- This plate closes the bottom of a gauge body and joins its cool housing to a 100 °C oven. Heights are from its underside, angles from +X.
- Housing: a can's foot, 72.6 to 77.6 mm across, and a sleeve's step, 78 to 80 mm, both stand at 2 mm. Three radial M2.5 screws hold the can at 6.5 mm height, at 0, 120 and 240°; their tips reach radius 32.55 mm. A fourth, at 180°, joins sleeve to can; its tip ends at radius 34.9 mm and must run free.
- Oven: three posts at radius 23 mm, at 30, 150 and 270°, with feet at 5 mm. Their M3 studs are threaded from 1 to 4.7 mm below the feet.
- Centre: a hot 12.7 mm tube passes without touching. The oven's 17 mm hub ends at 7 mm.
- Foam 64 mm across fills 5 to 13 mm.
- A nut with a 25.8 mm end face slides back against the underside.
- Load: 100 N sideways, 110 mm up, puts 300 N along one post.
- 3,000 a year.

Two housing parts, three oven posts and a sliding nut all meet here, and nearly every face is round. I turn the base from 6061-T6 bar, drill and tap it, and anodise it black.

A lip 79.8 mm across and 2 mm thick carries can and sleeve side by side. Inside it a rim of 72 mm rises to 10 mm and centres the can. The rim is 4 mm thick, so the can's screws get 3.4 mm of thread and their tips stop short of the foam. At 6.5 mm height their holes come out just above the floor. The hole at 180° is 2.9 mm, clear of its screw.

The floor is 5 mm thick. Less the countersink below, each stud holds in 3.3 mm of thread: 300 / (π × 3 × 3.3) = 10 MPa. The floor also stays 2 mm below the hot hub.

The 14 mm centre hole clears the tube by 0.65 mm a side and leaves a flat ring for the nut to land on.

The model, in OpenSCAD:

```openscad
// Base.

$fn = 192;

BASE_D = 79.8;
BASE_LIP = 2;
BASE_FLOOR = 5;
BASE_H = 10;
BASE_HOLE = 14;
BASE_SINK = 4.4;
RIM_D = 72;
RIM_BORE = 64;
RIM_SCREW_Z = 6.5;
RIM_ANGLES = [0, 120, 240];
SLEEVE_ANGLE = 180;
M25 = 2.5;
M25_CLEAR = 2.9;
POST_R = 23;
POST_ANGLES = [30, 150, 270];
M3 = 3;

eps = 0.01;

// Half section of a round piece, from [diameter, z] corners.
module section(corners) {
    polygon([for (c = corners) [c[0] / 2, c[1]]]);
}

// Holes through the rim, drilled inward from its outside.
module radial(d, angles, depth = 6) {
    for (a = angles)
        rotate([0, 0, a])
            translate([RIM_D / 2 - depth, 0, RIM_SCREW_Z])
                rotate([0, 90, 0])
                    cylinder(d = d, h = depth + eps);
}

// Screw hole through the floor, with a 90 degree countersink underneath.
module countersunk_hole() {
    translate([0, 0, -eps])
        cylinder(d = M3, h = BASE_FLOOR + 2 * eps);
    translate([0, 0, -eps])
        cylinder(r1 = BASE_SINK / 2 + eps, r2 = M3 / 2,
                 h = (BASE_SINK - M3) / 2 + eps);
}

module base() {
    difference() {
        rotate_extrude()
            section([[BASE_HOLE, 0], [BASE_D, 0], [BASE_D, BASE_LIP], [RIM_D, BASE_LIP],
                     [RIM_D, BASE_H - 0.5], [RIM_D - 1, BASE_H],
                     [RIM_BORE, BASE_H], [RIM_BORE, BASE_FLOOR], [BASE_HOLE, BASE_FLOOR]]);
        for (a = POST_ANGLES)
            rotate([0, 0, a])
                translate([POST_R, 0, 0])
                    countersunk_hole();
        radial(M25, RIM_ANGLES);
        radial(M25_CLEAR, [SLEEVE_ANGLE]);
    }
}

base();
```
